A drone's hollow arm is open along its underside, and this part closes it, shields the leads and lets the lamps shine out on both sides. With y along the arm from its hinge and z up from its lower edge, the channel is 12.4 mm wide at the edge, free from y 9.5 to about y 117, and widens near the outer end. Each side wall has an opening from y 33 to 93, 4.6 mm high. A lamp board 60 × 7.6 mm lies with its lower face at z 3, under two arm bosses at y 39 and 87 that accept 2 mm screws. Landing knocks twist the arm, which is weak while open. The same part must serve left and right arms: 100,000 a year, outdoors, 0 to 38 °C.

One piece can be both lid and lens, which saves two loose lenses an arm. That asks for a clear, tough plastic: smoked polycarbonate, injection moulded. The outline is symmetrical, so one mould serves both sides.

The floor is 1.1 mm thick and lies flush with the arm's edge. Two lips, about 1 mm thick and 2.6 mm high, stand about 0.24 mm inside the channel's walls, and about 0.4 mm where the channel widens, which leaves room for adhesive. Bonded there, they tie the walls together against twist. Along the openings there is no wall beside the lips, so the tie relies on the bonded ends and the screws; this needs a twist test.

Two strips, 4.5 mm high, fill the openings and carry the light out. Bosses rise to z 3 at y 39 and 87 and clamp the lamp board against the arm. Their screw heads sink into 4.2 mm bores.

CAD program (CadQuery, mm):

```python
"""Front arm cover."""

import math
import cadquery as cq

SIDES = (1, -1)
CLEAR = 2.3
HEAD_ROOM = 4.2
FRONT_HINGE, FRONT_MOTOR = (31, 42), (35.8, 170)
ROOT_END = 9.5
ARM_HALF = 7.4
ARM_WALL = 1.2
FRONT = dict(hinge=FRONT_HINGE, motor=FRONT_MOTOR, lens=63, lamp=3)
LENS_L = 60
LENS_H = 4.6
LAMP_HOLES = 48
COVER_LIP = (1.1, 2.6)


def both(half):
    """A symmetric outline from its half at +x."""
    return [*half, *((-x, y) for x, y in reversed(half))]


def tan(angle):
    return math.tan(math.radians(angle))


def arm_length(arm):
    return math.dist(arm["hinge"], arm["motor"])


def lens_notch(arm, play=0):
    y0, y1 = arm["lens"] - LENS_L / 2 + play, arm["lens"] + LENS_L / 2 - play
    return (
        cq.Workplane("YZ")
        .polyline([(y0 - 0.5, -6), (y1 + 0.5, -6), (y1, LENS_H - play), (y0, LENS_H - play)])
        .close()
        .extrude(30, both=True)
    )


def lamp_screws(arm):
    return [(0, arm["lens"] + side * LAMP_HOLES / 2) for side in SIDES]


arm = FRONT

half, flare, end = ARM_HALF - ARM_WALL - 0.15, 104 + 1, arm_length(arm) - 11.6


def plan(x, front, back):
    return both([(x, front), (x, flare), (x + 0.13 * (back - flare), back)])


cover = (
    cq.Workplane("XY")
    .polyline(plan(half, ROOT_END + 0.4, end))
    .close()
    .extrude(COVER_LIP[1])
    .edges("|Z and (<Y or >Y)")
    .fillet(0.5)
)

# Channel between the lips
channel = (
    cq.Workplane("XY", origin=(0, 0, 1.1))
    .polyline(plan(half - COVER_LIP[0], 0, end + 1))
    .close()
    .extrude(5)
)
cover = cover.cut(channel)

# Strips that fill the lens notch, drafted 1 degree on both sides
top = 6
strips = (
    cq.Workplane("XZ")
    .polyline([
        (half - 0.25 + 4 * tan(1), 0),
        (ARM_HALF + 0.05 - 3 * tan(1), 0),
        (ARM_HALF + 0.05 - (top + 3) * tan(1), top),
        (half - 0.25 + (top + 4) * tan(1), top),
    ])
    .close()
    .extrude(end, both=True)
    .mirror("YZ", union=True)
    .intersect(lens_notch(arm, 0.12))
)
cover = cover.union(strips)

# Screw seats
seat = cq.Solid.makeCone(6.3 / 2 + arm["lamp"] * tan(1), 6.3 / 2, arm["lamp"])
screws = cq.Workplane("XY").pushPoints(lamp_screws(arm))
cover = (
    cover
    .union(screws.eachpoint(lambda loc: seat.moved(loc)))
    .cut(cq.Workplane("XY").pushPoints(lamp_screws(arm)).circle(HEAD_ROOM / 2).extrude(arm["lamp"] - 1.2))
    .cut(cq.Workplane("XY").pushPoints(lamp_screws(arm)).circle(CLEAR / 2).extrude(6))
)

result = cover
```
